A robot's depth camera looks ahead and 15° down, and needs a firm support on the steel deck below it. Take the deck's top and the axis of a laser scanner under the deck as the datum. The middle of the camera's flat back lies 13 mm behind that axis and 81.5 mm up; it has two M3 threads, 45 mm apart, 6 mm deep. The camera weighs 72 g and is 90 mm wide. The deck has M4 threads 52 mm to each side and 6 mm ahead of the axis. Between them an opening 82 mm wide, through which the scanner is lifted out, runs from 41 mm behind the axis to the deck's front edge, 41 mm ahead; the support should cover it in use. A computer's case begins 48 mm behind the axis. Expect jolts of 3 g indoors. 1,000 a year.

Two jobs, aiming a camera and covering a hole, fit one bent sheet. A flat foot lies over the opening, and a back rises from its rear edge and leans 15° forward, so the camera screwed flat against it looks down by the same angle.

It is 3 mm S235, laser-cut, folded once and powder-coated. The width of 120 mm overlaps the 82 mm opening by 19 mm at each side and leaves room for the two foot screws. The foot runs from 38 mm ahead of the axis to the bend at 36 mm behind; a strip 3 mm wide stays open at the front, and a crescent up to 5 mm wide at the rear. So the foot alone doesn't quite cover the opening, as it should. A polyester film 0.25 mm thick must be stuck under it, with the same two screw holes, from 41 mm ahead of the axis to 45 mm behind: it closes both gaps, ends 3 mm short of the computer and lifts the camera by only 0.25 mm.

As a cantilever of about 85 mm the back has a stiffness of 3 x 205,000 x 270 / 85³ = 270 N/mm. A jolt of 3 g is 2 N on the camera and 8 N on the back's own 260 g, spread over its height; together they bend the back by 2/270 + 3/8 x 8/270 = 0.02 mm. The foot gives too, as its screws sit 42 mm ahead of the bend: a moment of 2 x 85 + 8 x 47 = 546 N mm tilts the back and moves the camera by 546 x 42 x 85 / (205,000 x 270) = 0.035 mm. In all that is about 0.05 mm, still too little to disturb the aim.

Clearance holes of 4.5 and 3.4 mm suit the threads in deck and camera. Two screws free the bracket when the scanner has to come out.

The model, in OpenSCAD:

```openscad
// Camera bracket. Its foot covers the deck's opening over the laser scanner. x runs to the rear and z up; the scanner's axis is at x = -146, the deck's top at z = 233

$fn = 96;
eps = 0.01;

SIDES = [1, -1];
// clearance holes, ISO 273
CLEAR_3 = 3.4;
CLEAR_4 = 4.5;

CAMERA_Z = 308;
DECK_Z = 229;
DECK_T = 4;
DECK_TOP = DECK_Z + DECK_T;
SHEET_T = 3;  // of the bent pieces
SHEET_R = 3;
// Intel RealSense D435 pattern; it looks down, and sees the floor from 0.3 m on
CAMERA = [90, 25, 25];
CAMERA_PITCH = 45;
CAMERA_TILT = 15;
CAMERA_Y = -157;
CAMERA_BRACKET_W = 120;
CAMERA_FOOT = [52, -152];
CAMERA_TOE = -184;

HALF_T = SHEET_T / 2;
BACKWARD = [cos(CAMERA_TILT), sin(CAMERA_TILT)];  // square to the camera's back, in x and z
CAMERA_BACK_SEAT = [CAMERA_Y, CAMERA_Z] + CAMERA[1] * BACKWARD;
CAMERA_BACK = CAMERA_BACK_SEAT + HALF_T * BACKWARD;

// The sheet's middle line at height z
function camera_line(z) = [CAMERA_BACK[0] - (z - CAMERA_BACK[1]) * tan(CAMERA_TILT), z];

function arc(centre, r, a0, a1, steps = 32) =
    [for (i = [0:steps]) let (a = a0 + (a1 - a0) * i / steps) centre + r * [cos(a), sin(a)]];

module bent_profile() {
    corner = camera_line(DECK_TOP + HALF_T);
    top = camera_line(CAMERA_BACK[1] + 10);
    bend_r = SHEET_R + HALF_T;
    bend = corner + [-bend_r / tan((90 - CAMERA_TILT) / 2), bend_r];

    polygon(concat(
        [[CAMERA_TOE, DECK_TOP]],
        arc(bend, SHEET_R + SHEET_T, -90, CAMERA_TILT),
        [top + HALF_T * BACKWARD, top - HALF_T * BACKWARD],
        arc(bend, SHEET_R, CAMERA_TILT, -90),
        [[CAMERA_TOE, DECK_TOP + SHEET_T]]
    ));
}

// A hole through the sheet, up from its lower face
module hole(d) {
    translate([0, 0, -eps])
        cylinder(d = d, h = SHEET_T + 2 * eps);
}

difference() {
    rotate([90, 0, 0])
        linear_extrude(CAMERA_BRACKET_W, center = true)
            bent_profile();

    for (side = SIDES) {
        // screws to the deck
        translate([CAMERA_FOOT[1], side * CAMERA_FOOT[0], DECK_TOP])
            hole(CLEAR_4);

        // screws into the camera's back
        translate([CAMERA_BACK_SEAT[0], side * CAMERA_PITCH / 2, CAMERA_BACK_SEAT[1]])
            rotate([0, 90 - CAMERA_TILT, 0])
                hole(CLEAR_3);
    }
}
```
